Two parallel belt axes are kept in step by a cross shaft, and at each end this hub joins it to a 22 mm steel journal that reaches 18.5 mm into the hub. Measured from the journal's side, a separate half shell, 55 mm across and 19 mm long, closes over the journal with two M6 screws, 9.5 mm along and 18 mm either side of the axis. At the far end, in an 18 mm gap to the opposite hub, sits an eight-toothed plastic spider of 54.4 mm diameter, with teeth 8.2 mm wide at the root, 14 mm from the axis, and at the tip, crowned by 0.8 mm a side, on a core of 31.4 mm. The joint passes up to 18 N m in both directions without play, and the shaft must lift out sideways while the journals stay put; 300 a year.

Lifting out sideways settles the form: over the first 19.5 mm the hub is only half a ring, and the half shell completes it. The journal ends 1 mm before the full ring begins, so nothing holds the shaft once the shell is off.

The hub's split face stands 0.5 mm back from the centre line, so the screws clamp the journal before the halves can meet. With 6 kN in each M6 screw and friction of 0.12, the grip holds 0.12 x 12,000 x 0.022 = 32 N m against 18. The threads are 13.5 mm long.

The body is 30 mm long. Beyond it stand four jaws, 16 mm high, which leave 2 mm to the opposite hub. Their hollow flanks follow the spider's crowned teeth but leave them 0.2 mm less than their width. That squeeze takes out the play, and a 0.8 mm bevel leads the teeth in.

I turn it from 7075-T6, whose strength suits the threads and jaws, then mill the jaws and the split face.

CAD program (FreeCAD, mm):

```python
"""Clamp hub."""

import FreeCAD as App
import Part
from FreeCAD import Vector

PULLEY_BORE = 22  # H7
# backlash-free jaw coupling, size 24
JAW_D, JAW_COUNT, JAW_INNER_R, TOOTH_W, JAW_GAP = 55, 4, 16, 8, 18
JAW_CLEAR = 2
JAW_LEAD_IN = 0.8
TOOTH_CROWN = 0.8
HUB_L, SHELL_L, SHELL_GAP = 30, 19, 1
SHELL_SCREW_D = 6
SHELL_SCREW_X = 18
HUB_SPOT = 8
HUB_SPOT_Y = 14
UP = Vector(0, 0, 1)
BACK = Vector(0, 1, 0)
SIDES = (-1, 1)


def tooth_flank(side, angle):
    """Three points of a spider tooth's crowned flank, from its root to its tip; the tooth lies at angle from x."""
    root, tip, w = JAW_INNER_R - 2, JAW_D / 2, TOOTH_W / 2
    flank = (root, w), ((root + tip) / 2, w + TOOTH_CROWN), (tip, w)
    turn = App.Rotation(UP, angle)
    return [turn.multVec(Vector(x, side * y, HUB_L)) for x, y in flank]


def jaw_space():
    """The space between two jaws, from the outer flank of one spider tooth to that of the next."""
    step = 180 / JAW_COUNT
    a = tooth_flank(-1, step)
    b = tooth_flank(1, 2 * step)
    outside = App.Rotation(UP, 1.5 * step).multVec(Vector(JAW_D, 0, HUB_L))
    wire = Part.Wire([
        Part.Arc(*a).toShape(),
        Part.LineSegment(a[2], outside).toShape(),
        Part.LineSegment(outside, b[2]).toShape(),
        Part.Arc(*b).toShape(),
        Part.LineSegment(b[0], a[0]).toShape(),
    ])
    return Part.Face(wire).extrude(UP * JAW_GAP)


d = JAW_D
top = HUB_L + JAW_GAP - JAW_CLEAR

# Hub and jaws
hub = Part.makeCylinder(d / 2, top)
hub = hub.cut(Part.makeCylinder(PULLEY_BORE / 2, top))
hub = hub.cut(Part.makeCylinder(JAW_INNER_R, JAW_GAP, Vector(0, 0, HUB_L)))
space = jaw_space()
for i in range(JAW_COUNT):
    hub = hub.cut(space.rotated(Vector(0, 0, 0), UP, i * 360 / JAW_COUNT))
hub = hub.removeSplitter()
hub = hub.makeChamfer(JAW_LEAD_IN, [e for e in hub.Edges if e.CenterOfMass.z > top - 0.1])

# Room for the clamp shell
hub = hub.cut(Part.makeBox(2 * d, d + SHELL_GAP / 2, SHELL_L + SHELL_GAP / 2, Vector(-d, -d, 0)))

# Shell threads
for side in SIDES:
    x, z = side * SHELL_SCREW_X, SHELL_L / 2
    hub = hub.cut(Part.makeCylinder(SHELL_SCREW_D / 2, d / 2, Vector(x, 0, z), BACK))
    hub = hub.cut(Part.makeCylinder(HUB_SPOT / 2, d / 2 - HUB_SPOT_Y, Vector(x, HUB_SPOT_Y, z), BACK))

result = hub
Part.show(result)
```
